Half of a hollow caster wheel, 90 mm across, for the nose of a robot mower.

- Datum: wheel axis and the joint plane between the halves.
- The other half has a spigot of 43.3 mm radius that reaches 1.5 mm past the joint, and three bosses on a 15 mm radius that take 2.9 x 19 mm thread-forming screws.
- Axle: a bent 10 mm rod. Its bend starts 20 mm from the joint plane and its leg's near face is at 27 mm. A washer 20 mm across, 2 mm thick, and a 3 x 16 mm cross pin hold the wheel on the straight part.
- Bush: 12 mm outside, 10.2 mm inside before it is pressed in, 10 mm long, with a flange 18 x 1 mm.
- The rod also passes over the wheel, 50 mm from the axis.
- Load 66 N, about 200 N in shocks, at 0.44 m/s through wet grass and grit.
- 100,000 a year.

The rod bends 20 mm from the joint, so bush flange, washer and pin must all fit before that. I sink the hub's face to 11 mm, while the wheel's side stands at 24 mm. The pin then ends at about 17 mm, inside the dish, and 3 mm stays free to the rod's leg.

PA6-GF30 is tough enough for stones and grit. A hollow shell with 3 mm walls moulds without sinks, and opens toward the joint, so a plain two-part mould makes it. The shoulder has a 7 mm radius to ride over turf when the caster swivels.

At the rim a lip 1.7 mm deep goes over the other half's spigot with 0.4 mm of radial play. It covers the joint, but is too loose to centre the halves. Three bosses with 3.2 mm holes let the screws through; with 11 mm of hub under the head, 8 mm is left to bite. These holes still let the halves shift by 0.16 mm, while the bushes, which may close to 10.12 mm in their seats, leave the rod only 0.12 mm: it could bind. So the bushes must go in first, and a straight 10.05 mm pin must stand in both while the screws are driven.

The bush's seat is drafted at its mouth and ends in a straight land of 11.92 mm, which grips the 12 mm bush.

The part in FreeCAD (millimetres):

```python
"""Outer caster shell."""

import math
import FreeCAD as App
import Part
from FreeCAD import Vector

LEAST_DRAFT = 0.6
DRAFT = 1
SMALL_SCREW = (2.9, 9.5)
BUSH_D = 12
BUSH_L = 10
BUSH_FLANGE_T = 1
CASTER_R = 45
CASTER_HALF = 24
CASTER_HUB, CASTER_SCREW_R, CASTER_T = 11, 15, 3


def tan(degrees):
    return math.tan(math.radians(degrees))


def polar(r, degrees):
    return r * math.cos(math.radians(degrees)), r * math.sin(math.radians(degrees))


def post(at, d, z0, z1, draft):
    """A round post, d across at z0; it widens toward z1 by draft."""
    high = abs(z1 - z0)
    return Part.makeCone(d / 2, d / 2 + high * tan(draft), high, Vector(*at, z0), Vector(0, 0, z1 - z0))


def turned(profile):
    """The profile (r, z) revolved about the Z axis."""
    points = [Vector(r, 0, z) for r, z in profile]
    face = Part.Face(Part.makePolygon(points + points[:1]))
    return face.revolve(Vector(0, 0, 0), Vector(0, 0, 1), 360)


def boss(at, screw, tip, root):
    """A boss for a thread-forming screw."""
    return post(at, round(screw[0] * 4.2) / 2, tip, root, DRAFT)


def bush_seat(mouth, end):
    """A moulded seat for a bush: a drafted lead, a straight land that grips it, and a narrower core behind."""
    way, r, deep = math.copysign(1, end - mouth), BUSH_D / 2 - 0.04, BUSH_L - BUSH_FLANGE_T + 0.3
    steps = [(0, 0), (r + 0.5, 0), (r + (deep - 3) * tan(LEAST_DRAFT), 0.35), (r, deep - 3), (r, deep), (r - 0.3, deep), (r - 0.4, abs(end - mouth)), (0, abs(end - mouth))]
    return turned([(x, mouth + way * z) for x, z in steps])


def circle_of(r, count, start=0):
    return [polar(r, start + 360 * k / count) for k in range(count)]


def rim_edges(shape, z):
    """The circular edges of the outer wall at height z."""
    return [e for e in shape.Edges if isinstance(e.Curve, Part.Circle) and e.Curve.Radius > 35 and abs(e.Curve.Center.z - z) < 0.1]


CASTER_BOLTS = circle_of(CASTER_SCREW_R, 3, 90)

r, h, t, hub = CASTER_R, CASTER_HALF, CASTER_T, CASTER_HUB
lap = [(r - t, 1.7), (r - 1.3, 1.7), (r - 1.3, 0)]
section = [(0, hub), (0, 0), (8.4, 0), (8.6, hub - t), (21.6, hub - t), (24.4, h - t), (r - t - 2.4, h - t), (r - t - 0.6, 12), *lap, (r, 0), (r, 2.4), (r - 0.6, 12), (r - 2.8, h), (22.4, h), (19.6, hub)]
half = turned(section)
half = half.makeFillet(7, rim_edges(half, h))
half = half.makeFillet(7 - t, rim_edges(half, h - t))

half = half.fuse([boss(p, SMALL_SCREW, 0, hub - 1) for p in CASTER_BOLTS]).removeSplitter()
holes = [post(p, 3.2, hub + 1, -1, LEAST_DRAFT) for p in CASTER_BOLTS]
half = half.cut(holes + [bush_seat(hub, -1)])

result = half.removeSplitter()
Part.show(result)
```
